Tools are bolted to a robot's last axis through this part.

Heights are from the output face of the axis's reducer:

- Output: 94 mm across, twelve M6 threads on a 76 mm circle, the first at 15°. The reducer's fixed case begins 6 mm behind the face. The output has a 30 mm bore with grease in it; an O-ring of 40 × 1.5 mm, in a groove of the output's face, seals against this part.
- Tool face at 18 mm, to ISO 9409-1-100-6-M8: six M8 threads on a 100 mm circle from 0°, a recess 63 H7 × 6 mm, and an 8 H7 dowel hole on the same circle at 90°.
- Tools must be centred on the axis, and the dowel must be removable.
- A zeroing gauge enters a 6 mm reamed hole in the rim, 6 mm deep, at 30° and 9 mm height.
- Peak loads: 500 N m about the axis and up to 612 N m of bending.
- Dusty air; tools are changed often. 300 a year.

Often-used M8 threads and a precise recess call for a strong steel, so it is 42CrMo4, turned in line with the axis, drilled, and blackened against rust.

The disc is 125 mm across, which leaves 8.5 mm outside the M8 threads. A 3 mm collar reaches over the reducer's 94 mm output and centres the flange. It stops 3 mm short of the fixed case. The middle is left solid, 12 mm thick under the recess, to press on the O-ring and keep the grease in.

Twelve M6 screws are sunk from the tool face, with 9 mm of steel under their heads. At 500 N m each resists 500 / (0.038 × 12) = 1.1 kN by friction. Their counterbores come within 1 mm of the recess. This thin wall is accepted, since both circles are given.

The M8 threads are 15 mm deep, and only their 6.8 mm tapping holes go right through. Full threads all the way would lie 1 mm over the edge of the reducer's output on their inner side, and a tool's screw that reached in more than 18 mm would strike it and push the flange off its seat. The tap's run-out, two pitches or 2.5 mm, ends at 17.5 mm, still short of the output. A tool's screws may thus reach in 15 mm at most: a longer one jams at the thread's end and leaves the tool loose under its head, but the flange stays seated. The dowel hole is 10.5 mm deep with a 4.5 mm hole behind it, through which the dowel is driven out.

CAD program (build123d, mm):

```python
"""Tool flange."""

import math
from collections import namedtuple
from build123d import *

ADD = Mode.ADD
CUT = Mode.SUBTRACT
WAY = {"x": Vector(1, 0, 0), "y": Vector(0, 1, 0), "z": Vector(0, 0, 1)}
ACROSS = {"x": Plane.YZ, "y": Plane.XZ, "z": Plane.XY}
CLEAR = {3: 3.4, 4: 4.5, 5: 5.5, 6: 6.6, 8: 9, 10: 11, 12: 13.5, 16: 17.5, 20: 22}  # ISO 273 medium
SINK = {3: 6.5, 4: 8.5, 5: 9.5, 6: 11, 8: 14.5, 10: 17.5, 12: 21, 16: 26, 20: 36}  # counterbores
lead_in = 0.5


def polar(r, angle, at=(0, 0)):
    return (at[0] + r * math.cos(math.radians(angle)), at[1] + r * math.sin(math.radians(angle)))


def circle_of(d, count, first=0, at=(0, 0)):
    return [polar(d / 2, first + 360 * k / count, at) for k in range(count)]


flange_x = 213
Reducer = namedtuple("Reducer", "name ratio length carrier_d body_d flange_d flange bore case_screw case_holes carrier_screw carrier_holes kg")
wrist_reducer = Reducer("cycloidal reducer 245 N m, 25N class", 63, 56, 94, 108, 133, (20, 34), 30, 5, circle_of(121, 12, 15), 6, circle_of(76, 12, 15), 3.8)
gauge_d, gauge_depth = 6, 6  # each axis has two reamed holes, one in each link, which a two-pin gauge enters when it stands at zero
gauge_angles = {"J1": -6, "J2": 135, "J3": 202.5, "J4": 157.5, "J5": 90, "J6": 30}
j6_face = 195
flange_d, flange_recess, flange_holes, flange_dowel, dowel_depth = 125, (63, 6), circle_of(100, 6), polar(50, 90), 10  # ISO 9409-1-100-6-M8


def spot(axis, h, at=(0, 0)):
    return ACROSS[axis].from_local_coords((*at, 0)) + WAY[axis] * h


def aim(axis, h, way=1, at=(0, 0)):
    """A place whose z points one way or the other along an axis."""
    return Location(Plane(spot(axis, h, at), ACROSS[axis].x_dir, WAY[axis] * way))


def outline(corners):
    """A face from corners (a, b) or (a, b, radius)."""
    points, runs = [Vector(c[0], c[1]) for c in corners], []
    for k, corner in enumerate(corners):
        here = points[k]
        back, on = (points[k - 1] - here).normalized(), (points[(k + 1) % len(points)] - here).normalized()
        if len(corner) < 3:
            runs.append((here,))
            continue
        half = math.radians(back.get_angle(on)) / 2
        reach, bulge = corner[2] / math.tan(half), corner[2] / math.sin(half) - corner[2]
        runs.append((here + back * reach, here + (back + on).normalized() * bulge, here + on * reach))
    edges = []
    for run, after in zip(runs, runs[1:] + runs[:1]):
        if len(run) == 3:
            edges.append(Edge.make_three_point_arc(*run))
        if (after[0] - run[-1]).length > 1e-6:
            edges.append(Edge.make_line(run[-1], after[0]))
    return Face(Wire(edges))


def revolved(profile, axis="z", at=(0, 0), mode=ADD):
    """Revolves a profile of (radius, place along the axis)."""
    side = ACROSS[axis].x_dir
    revolve(Plane(spot(axis, 0, at), side, side.cross(WAY[axis])) * outline(profile), Axis(spot(axis, 0, at), WAY[axis]), mode=mode)


def rounds(profile, axis, start, end, points, mode):
    """One revolved feature at each point; its profile is counted from start toward end."""
    tool = Solid.revolve(Plane.XZ * outline(profile), 360, Axis.Z)
    add([aim(axis, start, math.copysign(1, end - start), point) * tool for point in points], mode=mode)


def boss(d, axis, start, end, points=((0, 0),), mode=ADD):
    rounds([(0, 0), (d / 2, 0), (d / 2, abs(end - start)), (0, abs(end - start))], axis, start, end, points, mode)


def bore(d, axis, start, end, points=((0, 0),)):
    boss(d, axis, start, end, points, CUT)


def sunk(size, axis, start, bearing, end, points):
    """Clearance holes, counterbored from start to where the screw's head bears."""
    deep, through = abs(bearing - start), abs(end - start)
    rounds([(0, 0), (SINK[size] / 2, 0), (SINK[size] / 2, deep), (CLEAR[size] / 2, deep), (CLEAR[size] / 2, through), (0, through)], axis, start, end, points, CUT)


def pin_hole(d, depth):
    """A blind reamed hole down from z = 0, with the drill's point."""
    return Solid.revolve(Plane.XZ * outline([(0, 1), (d / 2, 1), (d / 2, -depth), (0, -depth - 0.3 * d)]), 360, Axis.Z)


def gauge_hole(place):
    add(place * pin_hole(gauge_d, gauge_depth), mode=CUT)


def facing(axis, h, r, angle, centre=(0, 0)):
    """A place on a ring about an axis, its z pointing outward."""
    at = spot(axis, h, polar(r, angle, centre))
    return Location(Plane(at, WAY[axis], at - spot(axis, h, centre)))


def chamfered(profile, size=lead_in):
    """Breaks the outside square corners of a turned profile that runs anticlockwise."""
    out = []
    for before, here, after in zip(profile[-1:] + profile, profile, profile[1:] + profile[:1]):
        back, on = (Vector(before) - Vector(here)).normalized(), (Vector(after) - Vector(here)).normalized()
        if here[0] > 0 and abs(back.dot(on)) < 1e-6 and back.cross(on).Z < 0:
            out += [(here[0] + way.X * size, here[1] + way.Y * size) for way in (back, on)]
        else:
            out.append(here)
    return out


collar = 3
flange_t, flange_seat = flange_x - j6_face, 9
flange_thread, flange_core = 15, 6.8  # depth of the M8 threads, which stops a long screw short of the reducer, and their tapping drill
flange_profile = chamfered([(0, 0), (wrist_reducer.carrier_d / 2, 0), (wrist_reducer.carrier_d / 2, -collar), (flange_d / 2, -collar), (flange_d / 2, flange_t), (flange_recess[0] / 2, flange_t),
                            (flange_recess[0] / 2, flange_t - flange_recess[1]), (0, flange_t - flange_recess[1])])
flange_gauge = facing("z", flange_t / 2, flange_d / 2, gauge_angles["J6"])

with BuildPart() as flange:
    revolved(flange_profile)
    sunk(6, "z", flange_t, flange_seat, 0, wrist_reducer.carrier_holes)
    bore(8, "z", flange_t, flange_t - flange_thread, flange_holes)
    bore(flange_core, "z", -collar, flange_t, flange_holes)
    bore(8, "z", flange_t, flange_t - dowel_depth - 0.5, [flange_dowel])
    bore(4.5, "z", -collar, flange_t, [flange_dowel])
    gauge_hole(flange_gauge)

result = flange.part
```
